- Carries a robot joint's torque, 113 Nm at repeated peaks, and tilt to the next link: 64 Nm on average and 113 at peaks, since the shoulder's torque tilts the base joint. z = 0 is the seam, + into the joint.
- Next link: recess Ø83 H7 down to z −4, opening Ø54; twelve M3 threads on Ø76 at 10° and every 30°; dowel hole Ø3 on Ø64 at 90°; to be sealed by an 81 × 1 O-ring.
- Bearing's inner ring: bore 40, face at z 7.3, with a 0.15 friction shim in front.
- Hub inside that ring: face at z 10.5, eight M4 threads on Ø33 from 0°, two Ø3 dowels standing out 4 on Ø34 at 22.5° and 202.5°. A cable tube's Ø17.5 collar reaches z 9.
- A rubber lip runs on Ø83 between z 0.5 and 3, in hose water.
- Fixed parts begin at z 3.5 from Ø56 to Ø68.8, and at z 6.5 from there to Ø84.5, where the heads of the M3 screws need z 3 to 6.
- A cable grip needs a Ø10 hole, 5 long.
- 900 a year.

One turned piece joins bearing, hub and next link, so their centring comes from one part. The seal needs a hard track and the web needs strength: 7075, hard anodised.

The Ø82.96 disc enters the recess and carries the lip. A rebate on its edge holds the O-ring. A Ø45 collar presses on the inner ring through the shim, and a Ø39.99 pilot centres in it. The pilot ends at z 10.2, 0.3 short of the hub, so the M4 screws clamp the ring and not the two pieces.

The M4 heads sit in a Ø57 hollow, which leaves a web 4.5 mm thick. At peaks, tilt loads it with 113 000 / (π × 22.5²) = 71 N/mm. Over 6 mm, as a plain cantilever, that gives 71 × 6 × 6 / 4.5² = 126 MPa, which reverses as the arm turns. Hence radii of 3 mm at the collar and 1.5 mm in the hollow.

As drawn, the web is too weak for the peaks. Bare 7075 bears some 160 MPa of reversing stress for good, and hard anodising can take half of that. The M3 screws can't be counted on to relieve the web, since they hold the rim 9.5 mm further out. So the hollow must shrink to Ø44, which still clears the M4 heads and leaves 5.8 mm between the two radii: 71 × 6 × 6 / 5.8² = 76 MPa. And only the Ø82.96 edge may be hard anodised; the web stays bare, dry behind lip and O-ring.

The model, in build123d:

```python
"""Large output flange."""

import math
from collections import namedtuple
from types import SimpleNamespace
from build123d import *

SLIP = 0.04  # off the shaft of a plain pilot
GEAR_FIT = 0.01  # off the shaft of every pilot that centres a member of the gear; those of one piece are cut in one holding, or from a collet
PINCH = 0.3  # left open beside an inner ring, so that the screws clamp it even when it is 0.075 narrow and both depths are 0.05 off
FRICTION_SHIM = 0.15  # on both faces of the main bearing's inner ring, and under the cup
EDGE = 0.4  # broken edge and lead-in
TAP_DRILL = {2: 1.6, 2.5: 2.05, 3: 2.5, 4: 3.3, 5: 4.2, 6: 5}
CLEARANCE = {2: 2.4, 2.5: 2.9, 3: 3.4, 4: 4.5, 5: 5.5, 6: 6.6}
COUNTERBORE = {3: 6}
FINE_GLAND = 0.8
FINE_GLAND_W = 1.4
DOWEL_D, DOWEL_L, DOWEL_HOLE, DOWEL_ANGLE = 3, 8, 4.5, 90
TIGHT, EASY = DOWEL_D - 0.02, DOWEL_D + 0.02  # reamed: a dowel is pressed into one piece and slides into the other
Screws = namedtuple("Screws", "m length pcd count first")  # a circle of screws; first: the angle of the first
Holes = namedtuple("Holes", "name places z up d depth kind extra mouth", defaults=("drill", None, 0))  # up: the way their mouths look; mouth: its chamfer
NECK_STEP = 0.5
RECESS = 4
FLANGE_Z, HUB_SEAT, SEAL_H = 3, -1.5, 2  # the back of the output flange, the floor of its hollow, and the section of its seal
COLLAR_ROOT, HOLLOW_ROOT = 3, 1.5  # radii at both ends of the flange's web, which the arm's weight bends to and fro
MAIN_Z = 7.3
HUB_Z, CUP_Z, HUB_COLLAR = 10.5, 19.5, 5
FLANGE_TOP = HUB_Z - PINCH
COVER_PILOT = 4
COVER_T = 7
SPLINE_GRIP = 11.3
CLIP_LAND = 1.1
CLIP_GROOVE = 0.7
CAM_PILOT = 3
SEAL_COLLAR = 7
FRONT_W = 7
COLLAR = 1.7
REAR_LIP = 1
WASHER_GAP = 0.5
WINDING_GAP = 1
BRAKE_RECESS = 1
BRAKE_T = 13
ENCODER_GAP, MOTOR_RING_T, HEAD_T, OUTPUT_RING_T, FOOT_OF_HEAD = 0.5, 2.5, 4, 2, 4.8
RIM_LAND = 1.2
PILLARS = Screws(2.5, 26, 55, 3, 60)
GRIP_HOLE = 10
GRIP_L = 5


class Size(SimpleNamespace):
    """One joint size, with the heights of its stack worked out from the output to the cap."""

    def __init__(s, **sizes):
        super().__init__(**sizes)
        s.rim_z, s.gasket = s.length - s.cap_h, s.d - 2 * RIM_LAND
        s.neck_d, s.seal = s.d - NECK_STEP, s.spigot + 2 * SEAL_H
        s.neck = Pos(s.neck_len, 0, s.neck_z) * Rot(0, 90, 0)
        s.access = s.flange_screws._replace(first=s.access_angle)
        s.clamp_z = CUP_Z + s.boss_t
        s.cover_z = s.ring_z + s.ring_w
        s.can_z = s.cover_z + COVER_T
        s.ring_seat = s.ring_z + SPLINE_GRIP
        s.recess_z = s.cover_z + COVER_PILOT + PINCH
        s.front_z = s.recess_z + CLIP_LAND + CLIP_GROOVE
        s.shaft_z = s.front_z - CAM_PILOT
        s.cam_z = s.ring_z - 0.5
        s.track_z = s.cam_z - SEAL_COLLAR
        s.rotor_z = s.front_z + FRONT_W + COLLAR
        s.winding_z = s.rotor_z + s.stack + s.end_turn
        s.floor_z = s.winding_z + WINDING_GAP
        s.brake_z = s.floor_z + s.floor
        s.rear_z = s.brake_z - REAR_LIP - WASHER_GAP - s.rear[2]
        s.can_top = s.brake_z + BRAKE_RECESS
        s.encoder_z = s.brake_z + BRAKE_T + ENCODER_GAP
        s.shaft_top = s.encoder_z + MOTOR_RING_T
        s.head_z, s.head = s.shaft_top + ENCODER_GAP, s.brake_screws.pcd + FOOT_OF_HEAD
        s.tube_top = s.head_z + HEAD_T + ENCODER_GAP + OUTPUT_RING_T
        s.board_z = s.can_top + PILLARS.length


LARGE = Size(
    name="Large", d=90, length=136, cap_h=22, cap_flat=77, cap_bevel=3.5, neck_z=58, neck_len=58, cap_screws=Screws(3, 25, 82, 4, 20),
    spigot=83, neck_hole=54, flange_screws=Screws(3, 14, 76, 12, 10), link_screws=Screws(4, 20, 64, 8, 22.5), access_d=6.5, access_angle=5,
    mouth=84.5, gear_seat=72, rim=75, mouth_screws=Screws(3, 16, 78, 12, 15.5), bearing_screws=Screws(2.5, 8, 78, 3, 25), mouth_dowel=55,
    main=(40, 65), hub_screws=Screws(4, 20, 33, 8, 0), hub_pins=Screws(DOWEL_D, DOWEL_L, 34, 2, 22.5),
    gear=20, ratio=120, boss=32, boss_bore=16, boss_t=3, clamp=34, cup=51, ring=70, ring_pilot=54, ring_z=41, ring_w=7.5,  # cup set size 20
    cup_screws=Screws(5, 14, 24, 8, 22.5), ring_screws=Screws(3, 20, 62, 12, 0), cam_screws=Screws(2.5, 16, 19.5, 4, 45),
    stator=60, stator_bore=38, stack=22, end_turn=4, winding_bore=44, rotor_seat=24, lead_r=26.5,
    shaft_bore=14, front=(25, 37, 7), rear=(20, 32, 7), square=18, journal=17,
    tube=13, tube_bore=11, tube_seal=26, tail=(12, 18, HEAD_T), bunch=3.2, grip=4, pairs=2,
    can=70, floor=6.5, can_screws=Screws(3, 45, 65, 4, 45), brake=50, brake_screws=Screws(2.5, 25, 44, 3, 60),
    rated=64, peak=113, speed=150)  # the gear's limits for mean and repeated peak torque; the motor gives 0.95 x 120 x 0.7 = 80


def outline(corners):
    """The (radius, z) points of a turned section from its corners (diameter, z, chamfer)."""
    points, out = [Vector(c[0] / 2, c[1]) for c in corners], []
    for k, corner in enumerate(corners):
        here, sides = points[k], (points[k - 1], points[(k + 1) % len(points)])
        out += [here + (side - here).normalized() * corner[2] for side in sides] if corner[2:] else [here]
    return [(p.X, p.Y) for p in out]


def section(corners, plane=Plane.XZ):
    with BuildSketch(plane) as sketch:
        Polygon(*outline(corners), align=None)
    return sketch.sketch


def polar(radius, angle):
    return radius * math.cos(math.radians(angle)), radius * math.sin(math.radians(angle))


def places(circle):
    return [polar(circle.pcd / 2, circle.first + 360 * k / circle.count) for k in range(circle.count)]


def cleared(name, circle, z, up, depth, sunk=None):
    """Clearance holes, counterbored if sunk."""
    return Holes(name, places(circle), z, up, CLEARANCE[circle.m], depth, "drill", sunk and (COUNTERBORE[circle.m], sunk))


def reamed(name, spots, z, up, d, depth=DOWEL_HOLE):
    return Holes(name, spots, z, up, d, depth, "ream", (round(d) - 0.2, depth + 0.6))


def dowel_hole(s, up, d):
    return reamed("dowel", [polar(s.link_screws.pcd / 2, DOWEL_ANGLE)], -RECESS, up, d)


def drill(groups, face=Location()):
    """Cuts groups of holes into the piece that is being built."""
    for h in groups:
        steps = [(h.d, h.depth)]
        if h.extra:
            steps.append((TAP_DRILL[h.d], h.extra) if h.kind == "tap" else h.extra)
        with Locations(*[face * Pos(x, y, h.z) * Rot(90 - 90 * h.up, 0, 0) for x, y in h.places]):
            for d, depth in steps:
                Cylinder(d / 2, depth, align=(Align.CENTER, Align.CENTER, Align.MAX), mode=Mode.SUBTRACT)
            if h.mouth:
                Cone(0, h.d / 2 + h.mouth, h.d / 2 + h.mouth, align=(Align.CENTER, Align.CENTER, Align.MAX), mode=Mode.SUBTRACT)


def spigot_corners(s):
    """What goes into a recess, with the rebate for its O-ring."""
    rebate = s.spigot - 2 * FINE_GLAND
    return [(rebate, -RECESS, 0.3), (rebate, FINE_GLAND_W - RECESS), (s.spigot - SLIP, FINE_GLAND_W - RECESS, 0.3)]


def race(s):
    """The shoulder that bears on the main bearing's inner ring, and the relief that clears that ring."""
    return s.main[0] + HUB_COLLAR, s.main[1] - 9


def output_flange_roots(s):
    """Diameter, z and radius of the corner at its collar and of that in its hollow."""
    return (race(s)[0], FLANGE_Z, COLLAR_ROOT), (s.link_screws.pcd - 7, HUB_SEAT, HOLLOW_ROOT)


def output_flange_section(s):
    (collar, *_), (hollow, *_) = output_flange_roots(s)
    bore, land, pilot = s.boss_bore + 4, s.spigot - SLIP, s.main[0] - GEAR_FIT
    shoulder, web = MAIN_Z - FRICTION_SHIM, HUB_SEAT + GRIP_L
    return [(GRIP_HOLE, HUB_SEAT, EDGE), (hollow, HUB_SEAT), (hollow, -RECESS, EDGE), *spigot_corners(s), (land, FLANGE_Z, 0.6), (collar, FLANGE_Z), (collar, shoulder), (pilot, shoulder),
            (pilot, FLANGE_TOP, EDGE), (bore, FLANGE_TOP, EDGE), (bore, web), (GRIP_HOLE, web, EDGE)]


def output_flange_holes(s):
    return [cleared("hub screws", s.hub_screws, HUB_SEAT, -1, FLANGE_TOP - HUB_SEAT), cleared("flange screws", s.flange_screws, -RECESS, -1, RECESS + FLANGE_Z),
            dowel_hole(s, -1, TIGHT), reamed("hub dowels", places(s.hub_pins), FLANGE_TOP, 1, EASY)]


L = LARGE
s = L

with BuildPart() as flange:
    revolve(section(output_flange_section(s)), Axis.Z)
    for d, z, radius in output_flange_roots(s):
        fillet(flange.edges().filter_by(GeomType.CIRCLE).sort_by_distance((d / 2, 0, z))[0], radius)
    drill(output_flange_holes(s))

result = flange.part
```
